Once a breaker truck has moved 10 mm from its test position, this pawl must keep a sliding bar from going back more than about 4 mm, even when pushed with 150 N. It swings on an 8 mm pin against the right side of a guide block; from the pin's axis, the truck's flat gate stands 37 mm behind at test and reaches 41 mm up, a spring in the block pushes rearward with about 13 N at 22 mm above and 21.5 mm left of the block's side, the panel's inner face is 18 mm in front, and the bar, its top 61 mm below and 4 mm thick, has a notch 17 to 29 mm behind, which with the bar fully out spans 3.8 mm left to 9.2 mm right of the block's side. The block ends 12 mm behind the pin's axis and 48 mm below it, and an upright flange of the bar, 5 to 9 mm in front of the axis, passes under the pawl with its top 49 mm below the axis. At test the bar must pass freely; the place is dusty, and the yearly number is 1,000.

The truck itself has to work this pawl: held clear at test, engaged within 10 mm of leaving. It is laser-cut from 5 mm S235 and bent once. The flat part swings beside the guide block, and the bent pad reaches left behind the block, so the spring pushes on one face and the gate on the other.

At test the gate holds the toe about 2 mm above the bar. As the gate leaves, the pawl swings 12 degrees, the toe drops 3 mm into the notch and a heel meets the panel's inner face. The pad's top edge follows the gate for 7 mm, so the toe is fully home before 10 mm.

The 5 mm thickness leaves 4 mm on each side in the 13 mm notch, which is the movement allowed. A 150 N push on the toe is backed by the block's side. Where the foot leaves the block it is 15.5 mm wide at its narrowest, and 150 x 19 / 65 mm3 gives 44 MPa.

The part in FreeCAD (millimetres):

```python
"""Blocker. The gate holds it clear at test; when the truck leaves, its toe drops into the earthing bar's notch.

Drawn as it stands at test, with x to the right, y to the rear and z up. The pin's axis lies at y = 21, z = 70,
and the guide block's right side at x = -242. BLOCKER_FOOT is given with the toe down, then turned.
"""

import FreeCAD as App
import Part
from FreeCAD import Vector

SHEET = 3
PLATE = 5
CUT_PLAY = 0.3
CLOSE_PLAY = 0.2
GUIDE_XS = (242, 272)
GUIDE_YS = (SHEET, 33)
SLEEVE_END = 58
BAR_BACK = 50
BLOCKER_X, PIVOT_Y, PIVOT_Z, BLOCKER_SWING = CLOSE_PLAY - GUIDE_XS[0], 21, 70, 12
PAD_ZS = (84, 107)
BLOCKER_HEAD = [(12, 62), (36, 62), (42, PAD_ZS[0]), (42, PAD_ZS[1]), (30, PAD_ZS[1]), (12, 80)]
BLOCKER_FOOT = [(12, 64), (12, 38), (SHEET, 38), (SHEET, 28), (28, 28), (40, 16), (40, 6), (BAR_BACK, 6), (BAR_BACK, 22), (34, 64)]
SHOULDER_D = 8


def prism(points, direction):
    return Part.Face(Part.makePolygon(points + points[:1])).extrude(direction)


def upright_edges(shape, x, y):
    """The edges along z that stand at x, y."""
    return [e for e in shape.Edges
            if all(abs(v.X - x) < 1e-4 and abs(v.Y - y) < 1e-4 for v in e.Vertexes)]


pivot = Vector(BLOCKER_X, PIVOT_Y, PIVOT_Z)
across = Vector(PLATE, 0, 0)
head = prism([Vector(BLOCKER_X, y, z) for y, z in BLOCKER_HEAD], across)
foot = prism([Vector(BLOCKER_X, y, z) for y, z in BLOCKER_FOOT], across)
foot.rotate(pivot, Vector(1, 0, 0), BLOCKER_SWING)
hole = Part.makeCylinder((SHOULDER_D + CUT_PLAY) / 2, PLATE, pivot, Vector(1, 0, 0))
blocker = head.fuse(foot).cut(hole)

# The pad, bent from the same plate
inner_x, outer_x = BLOCKER_X, BLOCKER_X + PLATE
inner_y, outer_y = SLEEVE_END - PLATE, SLEEVE_END
pad = prism([Vector(x, y, PAD_ZS[0]) for x, y in [
    (inner_x, GUIDE_YS[1]),
    (outer_x, GUIDE_YS[1]),
    (outer_x, outer_y),
    (-GUIDE_XS[1], outer_y),
    (-GUIDE_XS[1], inner_y),
    (inner_x, inner_y),
]], Vector(0, 0, PAD_ZS[1] - PAD_ZS[0]))
pad = pad.makeFillet(2 * PLATE, upright_edges(pad, outer_x, outer_y))
pad = pad.makeFillet(PLATE, upright_edges(pad, inner_x, inner_y))

result = blocker.fuse(pad).removeSplitter()
Part.show(result)
```
